We need the white body shell that covers the electronics of a 22 g indoor drone. A black cowl, shaped afterwards to follow your roof, will lie over its front half and carry it; two 1.2 mm pins of that cowl come down at (±10.8, 5.2). All in mm from the floor at mid-craft, with y to the nose.

Below you is a board with its top at z 19.3. Screw heads on it reach z 20.5 at (±18, 0), and an antenna wire runs at x 0.75 from y 14.7 back to y -10.6, with its top at z 25.9. Four ducts stand around (±23, ±23), lip radius 17.9, crest z 21.5. At the tail the shell can stand on a frame web at y -25.4, top z 18, but the board fills x ±3.3 there. Stay under z 35. Loads are handling and 1 m falls. We make 200,000 a year, unpainted.

The antenna sets the height and the ducts set the outline. A narrow faceted spine covers the wire: its top is at z 30 near the cockpit and falls toward the tail, still leaving at least 0.6 mm over the wire's rear end. Raising the whole roof that far would only add plastic.

Beside the spine the roof is a low gable that runs out into two wings, falling 4° outward. They clear the screw heads by about 0.4 mm. The edge follows the rear ducts at 18.2 mm radius, 0.3 mm outside their lips, and the front ones at 19.5 mm.

White ABS, injection moulded, needs no paint. The wall is 0.9 mm throughout, and with no undercut a plain two-plate mould will do. The wings have 1.4 mm holes, which leave the cowl's pins 0.2 mm of play. At the tail two ribs, at x ±4.2, reach down to the web at z 18 and pass 0.5 mm outside the board.

The part in CadQuery (millimetres):

```python
"""Canopy hull."""

from math import hypot, radians, sqrt, tan
import cadquery as cq

ARM = 23                                    # each motor stands this far out in x and y
DRAFT = 1
RIB_DRAFT = 0.6
LIP_Z = 20.7
DECK_Z = 18
TAIL_WEB_Y = -25.4
SHELL = 0.9
WING_FALL, SKIN_HALF, SKIN_BASE = 4, 32, 6
SKIN_ROWS = [(39, 16.4, 5.8, 13.2), (29, 21.3, 7, 17.4), (19, 25, 8.4, 20.4), (9, 26.9, 9.4, 22.2), (-1, 26.8, 9.5, 22.4),
             (-11, 25.6, 7.6, 22.4), (-21, 24.8, 5, 22.3), (-31, 23.7, 4.2, 21.6), (-41, 22, 4, 20.2)]
SPINE_FACETS = [((0, 6.5, 30), (2.3, 6.5, 30), (1, -29.6, 24.7)),           # back
                ((2.3, 6.5, 30), (1, -29.6, 24.7), (4.2, -8.4, 24.1)),      # flank
                ((0, 6.5, 30), (2.3, 6.5, 30), (0, 15.3, 27.8)),            # windscreen
                ((2.3, 6.5, 30), (5.7, 9.6, 24), (4.45, 13.7, 23.9)),       # cheek
                ((4.45, 13.7, 23.9), (2.6, 16.9, 24), (1.3, 15, 27.8)),     # front cheek
                ((2.6, 16.9, 24), (0, 17.6, 25.2), (0, 15.3, 27.8)),        # brow
                ((0, -29.3, 24.7), (1, -29.3, 24.7), (0, -30, 23.9))]       # tail
SPINE_CORE = (0, 0, 22)
HULL_NOSE_Y, HULL_X, HULL_FRONT_R, HULL_REAR_R = 19.4, 19.5, 19.5, 18.2
HULL_TAIL = [(5.2, -26.8), (3.5, -29.9), (0, -29.9)]
TAIL_REST_X, TAIL_REST_L = 4.2, 1.6
PIN_AT = (10.8, 5.2)
PIN_HOLE = 1.4


def lean(height, angle):
    return abs(height) * tan(radians(angle))


def drafted(length, width, z_wide, z_narrow, angles, at=(0, 0)):
    """A block that narrows from z_wide to z_narrow; angles: the draft of its ends and of its sides."""
    less_x, less_y = (2 * lean(z_wide - z_narrow, a) for a in angles)
    return (
        cq.Workplane("XY", origin=(*at, z_wide))
        .rect(length, width)
        .workplane(offset=z_narrow - z_wide)
        .rect(length - less_x, width - less_y)
        .loft(ruled=True)
    )


def skin(lift):
    """All that lies under the canopy's skin, raised by lift: a gable that runs out into two wings."""
    fall = tan(radians(WING_FALL))
    sections = []
    for y, ridge, half, foot in SKIN_ROWS:
        slope = (ridge - foot) / half
        top, wing = ridge + lift * hypot(1, slope), foot + half * fall + lift * hypot(1, fall)
        knee = (top - wing) / (slope - fall)
        right = [(knee, top - knee * slope), (SKIN_HALF, wing - SKIN_HALF * fall), (SKIN_HALF, SKIN_BASE)]
        outline = [*right[::-1], (0, top), *[(-x, z) for x, z in right]]
        sections.append(cq.Wire.makePolygon([cq.Vector(x, y, z) for x, z in outline], close=True))
    return cq.Workplane(obj=cq.Solid.makeLoft(sections))


def faceted(facets, core, lift, size):
    """A block round the point core, cut by each facet; lift moves the facets outward."""
    body = cq.Workplane("XY", origin=core).box(*size)
    for facet in facets:
        a, b, c = (cq.Vector(*p) for p in facet)
        out = (b - a).cross(c - a).normalized()
        if out.dot(a - cq.Vector(*core)) < 0:
            out = out * -1
        beyond = cq.Workplane(cq.Plane(a + out * lift, normal=out)).rect(200, 200).extrude(100)
        body = body.cut(beyond)
    return body


def spine(lift):
    """Cockpit and spine."""
    left = [[(-x, y, z) for x, y, z in facet] for facet in SPINE_FACETS]
    return faceted(SPINE_FACETS + [left[k] for k in (1, 3, 4, 5)], SPINE_CORE, lift, (24, 70, 22))


def round_duct(radius, y):
    """How far from the middle a circle about a motor's axis is at y."""
    return ARM - sqrt(radius ** 2 - (ARM - abs(y)) ** 2)


def hull_outside():
    z0, z1 = SKIN_BASE + 2, 32
    front_mid, rear_mid = (ARM - r / sqrt(2) for r in (HULL_FRONT_R, HULL_REAR_R))
    plan = (
        cq.Workplane("XY", origin=(0, 0, z0))
        .moveTo(0, HULL_NOSE_Y)
        .lineTo(round_duct(HULL_FRONT_R, HULL_NOSE_Y), HULL_NOSE_Y)
        .threePointArc((front_mid, front_mid), (HULL_X, round_duct(HULL_FRONT_R, HULL_X)))
        .lineTo(HULL_X, -round_duct(HULL_REAR_R, HULL_X))
        .threePointArc((rear_mid, -rear_mid), HULL_TAIL[0])
        .lineTo(*HULL_TAIL[1])
        .lineTo(*HULL_TAIL[2])
        .mirrorY()
        .extrude(z1 - z0)
    )
    pins = (
        cq.Workplane("XY", origin=(0, 0, LIP_Z))
        .pushPoints([(side * PIN_AT[0], PIN_AT[1]) for side in (1, -1)])
        .circle(PIN_HOLE / 2)
        .extrude(4)
    )
    return skin(0).union(spine(0)).intersect(plan).cut(pins)


def hull_room():
    return skin(-SHELL).union(spine(-SHELL))


def hull_fittings():
    """Two ribs that stand on the frame's tail web."""
    rib = drafted(SHELL, TAIL_REST_L, LIP_Z + 3, DECK_Z, (RIB_DRAFT, DRAFT), (TAIL_REST_X, TAIL_WEB_Y))
    return rib.mirror("YZ", union=True).intersect(skin(-SHELL / 2))


def make_canopy_hull():
    return hull_outside().cut(hull_room()).union(hull_fittings())


result = make_canopy_hull()
```
